An air cylinder brakes its piston at each end by letting trapped air out through a small hole. This part sets how fast. It sits in a cross hole of the aluminium end cap; depths count from the cap's side face.

- Thread M10 × 1 from 6 to 16 mm deep.
- A smooth 8 mm bore from 19.9 to 32 mm, then a 3 mm hole that the part throttles.
- The trapped air enters the 8 mm bore from the side, through another 3 mm hole with its axis 29 mm deep. The part must leave it open in any setting.
- A fixed 3 mm pin crosses the mouth. Its axis lies 4 mm beside the hole's, and its inner side 5 mm deep. It must stop the part from coming out.
- Adjusted from outside with a screwdriver, from almost shut to fully open in three turns.
- No air may pass outward at up to 8 bar, in any setting.
- 40 are needed a year.

Three turns of M10 × 1 are 3 mm of travel, so the head lies 8 mm deep when almost shut and meets the pin at 5 mm. I turn it from brass, which cuts cleanly and runs well in an aluminium thread.

From the head inward come 6 mm of thread, a 7.8 mm stem, a short 4 mm neck and a cone from 4 to 1.2 mm over the last 5 mm, 27 mm in all. The stem ends 27 mm deep at most, so it never covers the side hole, which begins at 27.5 mm. Almost shut, the cone is 2.9 mm thick at the mouth of the 3 mm hole. Three turns out, only the 1.2 mm tip is there, and 5.9 mm² is open.

A 5.5 × 1.5 O-ring seals the stem. Its groove is 5.5 mm in diameter, so the 8 mm bore leaves 1.25 mm for the 1.5 mm cord, a squeeze of 17%. The ring's middle moves between 24 and 21 mm deep and never leaves the bore. The screwdriver slot is 1.5 mm wide and 2 mm deep.

CAD program (build123d, mm):

```python
"""Cushion needle. z = 0 is the head's outer face, 8 mm deep in the cap when almost shut; z runs inward."""

from build123d import *

CUT = Mode.SUBTRACT
needle_l, needle_thread, needle_groove_z, needle_groove_w, needle_groove_d = 27, 6, 15, 2, 5.5


def block(x0, x1, y0, y1, z0, z1, mode=Mode.ADD):
    with Locations(((x0 + x1) / 2, (y0 + y1) / 2, (z0 + z1) / 2)):
        Box(abs(x1 - x0), abs(y1 - y0), abs(z1 - z0), mode=mode)


def turned(profile, mode=Mode.ADD):
    """(diameter, z) corners, revolved about Z."""
    with BuildSketch(Plane.XZ) as sketch:
        Polygon(*[(d / 2, z) for d, z in profile], align=None)
    revolve(sketch.sketch, Axis.Z, mode=mode)


needle_profile = [(10, 0), (10, needle_thread), (7.8, needle_thread + 1.1), (7.8, 18.5), (6.8, 19), (4, 19), (4, 22), (1.2, needle_l)]


def groove(d, z, width):
    turned([(d, z), (d + 20, z), (d + 20, z + width), (d, z + width)], CUT)


with BuildPart() as piece:
    turned([(0, 0), *needle_profile, (0, needle_l)])
    groove(needle_groove_d, needle_groove_z, needle_groove_w)
    block(-6, 6, -0.75, 0.75, 0, 2, CUT)

result = piece.part
```
